The jaw slides radially in a gripper's body, is driven by a central wedge, and carries an exchangeable finger. Depths are from the body's front face.

- Guide: a T-slot, 8 mm wide to 3 mm deep, then 14.4 mm wide to 11 mm deep, in hard-anodised aluminium. The body's radius is 27.5 mm; when open, the jaw may stand out by 2 mm.
- Wedge: it moves 7 mm along the axis and must move the jaw by 4 mm, pulling and pushing. Its T-slot slopes at 30 degrees, with a neck of 4.7 mm and a head of 8.3 x 2.6 mm. With the jaws open the wedge lies 1.8 to 8.3 mm deep; its face, which widens toward the rear, is then at 12.3 mm radius at 4.5 mm depth. Square to that face, the slot's neck is 2.35 mm deep.
- Finger: two M4 screws at 16 and 25 mm radius when open. It straddles a tongue 8 mm wide by 2.5 mm. The screws must not carry the grip.
- Ideal pull 200 N; grip 100 N at 27 mm in front of the face.
- Greased, but open to coolant. 600 a year.

Gripping 27 mm in front of the face tips the jaw: 100 N on a 34 mm lever from the guide's middle is 3.4 N m. The guide must resist this over about 16 mm of length, so its ends press with some 210 N. Play and wear there decide the design. I mill the jaw from 16MnCr5, case-harden it and grind the guide faces.

The tenon is 7.94 mm wide in the 8 mm neck, and the T has the same 0.06 mm of play in height. The T's flanks stay 0.2 mm clear on each side, so only one pair of faces steers. No wheel can grind a sharp corner between the tenon and the T; the radius left there would ride on the neck's edge. So each of these two corners has a relief groove, cut into it at 45 degrees, 0.5 mm wide and 0.3 mm deep. It takes 0.35 mm off the flank and off the T's shoulder, so a wheel with a 0.3 mm corner radius can grind both.

At the inner end a hook fits the sloping slot. Its neck is 4.3 mm wide and about 7.5 mm long. With a spigot gripped, the wedge may cover only a third of that; a 200 N pull, which is 231 N square to the slope, then loads the neck with 21 MPa. A 2.5 mm radius relieves the corner above it.

The tenon stands 3 mm out of the face, which keeps the finger 0.5 mm clear of the body. A 2 mm cross key between the M4 threads takes the grip.

The model, in build123d:

```python
"""Base jaw, in its open place: x is the radius, and z runs forward from the body's rear face, so that the front face is at z = 41."""

import math
from typing import NamedTuple
from build123d import *

UP = (0, 0, 1)
BREAK = 0.3
PITCH = {2: 0.4, 4: 0.7, 5: 0.8, 6: 1, 8: 1.25, 10: 1.5}  # ISO metric coarse
DRILL_POINT, JIG_POINT = 140, 118


class Holes(NamedTuple):
    """Like holes in one face: drilled, reamed or tapped to d for depth, with a counterbore (d, depth) or a countersink (d)."""
    kind: str
    d: float
    depth: float
    facing: tuple
    points: list
    through: bool = False
    flat: bool = False
    counterbore: tuple = None
    sink: float = None
    sink_angle: float = 90
    fine: float = None
    jig: bool = False

    @property
    def pitch(self):
        return self.fine or PITCH[self.d]

    @property
    def drill_d(self):
        under = self.pitch if self.kind == "tap" else 0.5 if self.d > 13 else 0.2
        return self.d if self.kind == "drill" else round(self.d - under + 0.001, 1)

    @property
    def drill_depth(self):
        spare = 0 if self.through or self.jig or self.kind == "drill" else 1.5 * self.pitch + 0.2 if self.kind == "tap" else 0.6
        return self.depth + spare

    @property
    def point(self):
        return 0 if self.flat else self.drill_d / 2 / math.tan(math.radians((JIG_POINT if self.jig else DRILL_POINT) / 2))

    @property
    def mouth(self):
        top = self.counterbore[0] if self.counterbore else self.d
        return self.sink if self.sink is not None else top + 2 * BREAK if top > 2.5 else 0


def both(size):
    return -size, size


TEE_W = 14
TEE_Z = 30
TEE_TOP = 38
NECK_W = 8
GUIDE_PLAY = 0.06
WEDGE_ANGLE, JAW_INNER, JAW_OUTER, JAW_TOP, HOOK_TOP, HOOK_TIP = 30, 12.5, 29, 44, 36.5, 7
WEDGE_SLOPE, WEDGE_COS = math.tan(math.radians(WEDGE_ANGLE)), math.cos(math.radians(WEDGE_ANGLE))
HOOK_GROOVE = 2.6
HOOK_DEPTH = 5
HOOK_NECK = 4.3
HOOK_ROOT = 2.5
WEDGE_PLANE = Plane((JAW_INNER, 0, HOOK_TOP), x_dir=(0, 1, 0), z_dir=(-WEDGE_SLOPE, 0, 1))


def ramp(z, depth=0):
    """Radius of the jaw's sloping face at height z, or of a face that lies depth inside it."""
    return JAW_INNER + (HOOK_TOP - z) * WEDGE_SLOPE - depth / WEDGE_COS


JAW_BOTTOM = TEE_Z + GUIDE_PLAY / 2
JAW_SIDE = [(JAW_OUTER, JAW_BOTTOM), (JAW_OUTER, JAW_TOP), (JAW_INNER, JAW_TOP), (JAW_INNER, HOOK_TOP), (HOOK_TIP, HOOK_TOP),
            (HOOK_TIP, HOOK_TOP - (HOOK_TIP - ramp(HOOK_TOP, HOOK_DEPTH)) / WEDGE_SLOPE), (ramp(JAW_BOTTOM, HOOK_DEPTH), JAW_BOTTOM)]
FINGER_SCREW_RS, JAW_KEY_R, JAW_KEY = (16, 25), 20.5, (2, 6)
JAW_KEY_SEAT_L, TENON_W = JAW_KEY[1] + 0.1, NECK_W - GUIDE_PLAY
RELIEF_W, RELIEF_DEPTH = 0.5, 0.3  # grooves at 45 degrees in the corners between tenon and T, for the grinding wheel
JAW_THREADS = Holes("tap", 4, 5.7, UP, [(r, 0, JAW_TOP) for r in FINGER_SCREW_RS])


def section(points):
    """A half section about z through (radius, z) points."""
    with BuildSketch(Plane.XZ) as sketch:
        with BuildLine():
            Polyline(*points, close=True)
        make_face()
    return sketch.sketch


def hole_shape(holes):
    r, pilot, mouth = holes.d / 2, holes.drill_d / 2, holes.mouth / 2
    top = holes.counterbore[0] / 2 if holes.counterbore else r
    points = [(0, 0)] + ([(mouth, 0), (top, (top - mouth) / math.tan(math.radians(holes.sink_angle / 2)))] if mouth else [(top, 0)])
    if holes.counterbore:
        points += [(top, -holes.counterbore[1]), (r, -holes.counterbore[1])]
    points.append((r, -holes.depth))
    if holes.drill_depth > holes.depth:
        points += [(pilot, -holes.depth), (pilot, -holes.drill_depth)]
    with BuildPart() as shape:
        revolve(section(points + [(0, -holes.drill_depth - (0 if holes.through else holes.point))]), Axis.Z)
    return shape.part


def mouths(holes, below=0):
    """Places at the holes' mouths, or so far below them, with z pointing out."""
    return [Plane(Vector(p) - Vector(holes.facing) * below, z_dir=holes.facing).location for p in holes.points]


def drill(*sets):
    for holes in sets:
        shape = hole_shape(holes)
        with Locations(*mouths(holes)):
            add(shape, mode=Mode.SUBTRACT)


def jaw_side(bottom=JAW_BOTTOM, root=HOOK_ROOT):
    with BuildSketch(Plane.XZ) as side:
        Polygon(*[(x, bottom if z == JAW_BOTTOM else z) for x, z in JAW_SIDE], align=None)
        fillet(side.vertices().sort_by_distance((JAW_INNER, HOOK_TOP, 0))[0], root)
    return side.sketch


with BuildPart() as jaw:
    extrude(jaw_side(), TEE_W / 2, both=True)
    with BuildSketch(Plane.YZ):
        with Locations(*[(y, TEE_TOP - GUIDE_PLAY / 2) for y in both((TENON_W + TEE_W) / 2)]):
            Rectangle(TEE_W, JAW_TOP, align=(Align.CENTER, Align.MIN))
        for side in both(1):
            with Locations((side * TENON_W / 2, TEE_TOP - GUIDE_PLAY / 2)):
                Rectangle(2 * RELIEF_DEPTH, RELIEF_W, rotation=side * 45)
    extrude(amount=JAW_OUTER, mode=Mode.SUBTRACT)
    with BuildSketch(WEDGE_PLANE):
        for width, depth in ((TENON_W, 2 * HOOK_DEPTH), (HOOK_NECK, HOOK_GROOVE)):
            with Locations(*[(y, 0) for y in both((width + TEE_W) / 2)]):
                Rectangle(TEE_W, depth, align=(Align.CENTER, Align.MIN))
    extrude(amount=TEE_W, both=True, mode=Mode.SUBTRACT)
    with BuildSketch(Plane((JAW_KEY_R, 0, JAW_TOP))):
        SlotOverall(JAW_KEY_SEAT_L, JAW_KEY[0], rotation=90)
    extrude(amount=-JAW_KEY[0] / 2, mode=Mode.SUBTRACT)
    drill(JAW_THREADS)

result = jaw.part
```
